Please design the link between a lever's stem and the ceramic disc that it slides and turns inside a mixing cartridge. Datum: the centre of the disc's top face; y is the sliding direction.

- Disc: 26.5 mm across, with two blind holes, 3.55 mm wide and 2.8 mm deep, at x = ±9, y = 2.
- Above it, 2.8 mm up, is the flat underside of a zinc holder, with a slot 11.1 mm wide in x and 17.5 mm long in y. The holder turns the disc.
- Stem: its foot is a 4 mm round, 10 mm wide in x, swinging 12.5 degrees either way at 11 mm radius about a pivot 15.8 mm up. This slides the disc 4.8 mm.
- The surrounding bore is 31.7 mm, and the disc moves 2.4 mm either side of its axis.

The foot pushes with up to 160 N, and turning takes 1.7 N·m. Seals keep the stack pressed together, in water up to 80 °C. Annual need: 30,000.

The carrier slides under the holder while pressed against it, so I mould it in acetal, which runs on zinc without grease.

It is a plate 25.6 mm across that fills the 2.8 mm between disc and holder. Two pegs, 3.5 mm thick and 2.5 mm long, drop into the disc. Turning loads each with 1,700 / 18 = 94 N, or 10 MPa in shear. As the holes lie off the diameter, a disc turned half round on the pegs sits 4 mm out of line, which shows. Carrier and disc together can still go into the holder back to front, since the ribs fit its slot either way round. The assembly fixture must therefore hold the holder one way and take the pegs only at y = 2.

On top, two ribs stand 4.05 mm apart and take the foot between them with 0.05 mm of play. Each is 3.5 mm thick and high; 160 N at 2.3 mm above the plate bends it at about 16 MPa. The ribs are 10.9 mm long, so their ends fit the holder's slot and take the turning.

At mid-stroke the foot dips exactly to the plate's top. A recess 1 mm deep between the ribs keeps it from rubbing.

The part in CadQuery (millimetres):

```python
"""Disc carrier."""

import cadquery as cq

SNUG = 0.05
PEGS, PEG_D, PEG_H = [(-9, 2), (9, 2)], 3.5, 2.5
CARRIER_D, CARRIER_T, RIB_L, RIB_T, RIB_H, RECESS_H = 25.6, 2.8, 10.9, 3.5, 3.5, 1
FOOT_D = 4

carrier = (
    cq.Workplane("XY")
    .circle(CARRIER_D / 2)
    .extrude(CARRIER_T)
    .pushPoints(PEGS)
    .circle(PEG_D / 2)
    .extrude(-PEG_H)
)

# the stem's foot lies between the ribs
ribs = (
    cq.Workplane("XY", origin=(0, 0, CARRIER_T))
    .rarray(1, FOOT_D + RIB_T + SNUG, 1, 2)
    .rect(RIB_L, RIB_T)
    .extrude(RIB_H, taper=0.5)
)
recess = (
    cq.Workplane("XY", origin=(0, 0, CARRIER_T))
    .rect(RIB_L, FOOT_D + SNUG)
    .extrude(-RECESS_H)
)

result = carrier.union(ribs).cut(recess)
```
